Two small gearmotors are screwed to the floor of a mower's electronics tub, and water from below must not get in past their screws. From the output axis, each gearbox foot reaches from −12 to 34 mm one way and ±16 mm the other. It stands on four 5.8 mm bosses at (−6, ±9) and (27, ±9), with a screw up through each. Round the bosses the floor has a pocket 1 mm deep and 0.3 mm larger than the foot on every side. One of the motors also has a 12.6 mm pilot that goes down into the floor on the output axis. One seal should fit both positions, so that they can't be mixed up on the line. With two in each mower, that makes 60,000 a year.

The motor stands on hard bosses, so the screws stay tight and the seal only has to fill a gap of 1 mm. I cut it from 1.5 mm closed-cell EPDM foam. Squeezed to 1 mm, it loses a third of its thickness, enough to close on a moulded floor at low force.

It covers the whole foot, 46 × 32 mm with 3 mm corners. Four 6 mm holes clear the bosses by 0.1 mm all round, which also places the seal while the motor is lowered. The hole on the output axis is 12.6 mm, the same as the pilot. The other motor has nothing there and loses nothing by it.

From each screw to the outer edge there are at least 3 mm of foam. The narrowest strip lies between the centre hole and the nearer screws: √(6² + 9²) − 6.3 − 3 = 1.5 mm. That is thin to handle but still clean to die-cut.

CAD program (build123d, mm):

```python
"""Motor seal."""

import math
from build123d import *

def tan(degrees):
    return math.tan(math.radians(degrees))


def oblong(x0, x1, y0, y1):
    return [(x0, y0), (x1, y0), (x1, y1), (x0, y1)]


WORM_SEAL = (1.5, 1)  # foam: free and squeezed
WORM_BOX = oblong(-12, 34, -16, 16)
WORM_HOLES = [(x, y) for x in (-6, 27) for y in (-9, 9)]
LIFT_GLAND = 12.7


def outline(corners, r=0, grow=0):
    """A polygon (x, y[, radius]) with rounded corners, offset outward by grow."""
    if sum(a[0] * b[1] - a[1] * b[0] for a, b in zip(corners, [*corners[1:], corners[0]])) < 0:
        corners = corners[::-1]
    points, turns = [Vector(c[0], c[1]) for c in corners], []
    for k, corner in enumerate(corners):
        u, v = (points[k] - points[k - 1]).normalized(), (points[(k + 1) % len(points)] - points[k]).normalized()
        tip = points[k] + Vector(u.Y + v.Y, -u.X - v.X) / (1 + u.dot(v)) * grow
        radius, half = corner[2] if len(corner) > 2 else r, math.acos(u.dot(v)) / 2
        radius = radius and max(radius + math.copysign(1, u.cross(v).Z) * grow, 0.3)
        reach = radius * math.tan(half)
        turns.append((tip - u * reach, tip + (v - u).normalized() * radius * (1 / math.cos(half) - 1), tip + v * reach))
    edges = []
    for turn, following in zip(turns, [*turns[1:], turns[0]]):
        if (turn[2] - turn[0]).length > 1e-6:
            edges.append(Edge.make_three_point_arc(*turn))
        if (following[0] - turn[2]).length > 1e-6:
            edges.append(Edge.make_line(turn[2], following[0]))
    return Wire(edges)


def prism(corners, z0, z1, r=0, grow=0, draft=0, on=Plane.XY):
    """An outline extruded from z0, where its size holds, to z1; draft narrows it on the way."""
    if not draft:
        return Solid.extrude(on.offset(z0) * Face(outline(corners, r, grow)), on.z_dir * (z1 - z0))
    ends = [(z0, grow), (z1, grow - abs(z1 - z0) * tan(draft))]
    return Solid.make_loft([on.offset(z) * outline(corners, r, g) for z, g in ends], ruled=True)


def rod(d, z0, z1, at=(0, 0), draft=0, on=Plane.XY):
    """A cylinder from z0, where its size holds, to z1; draft narrows it on the way."""
    foot = Plane(on.from_local_coords((at[0], at[1], z0)), x_dir=on.x_dir, z_dir=on.z_dir * math.copysign(1, z1 - z0))
    if not draft:
        return Solid.make_cylinder(d / 2, abs(z1 - z0), foot)
    return Solid.make_cone(d / 2, d / 2 - abs(z1 - z0) * tan(draft), abs(z1 - z0), foot)


def cut(*tools):
    add(tools, mode=Mode.SUBTRACT)


with BuildPart() as seal:
    add(prism(WORM_BOX, 0, WORM_SEAL[0], 3))
    cut(rod(LIFT_GLAND - 0.1, 0, WORM_SEAL[0]), *(rod(6, 0, WORM_SEAL[0], at) for at in WORM_HOLES))

result = seal.part
```
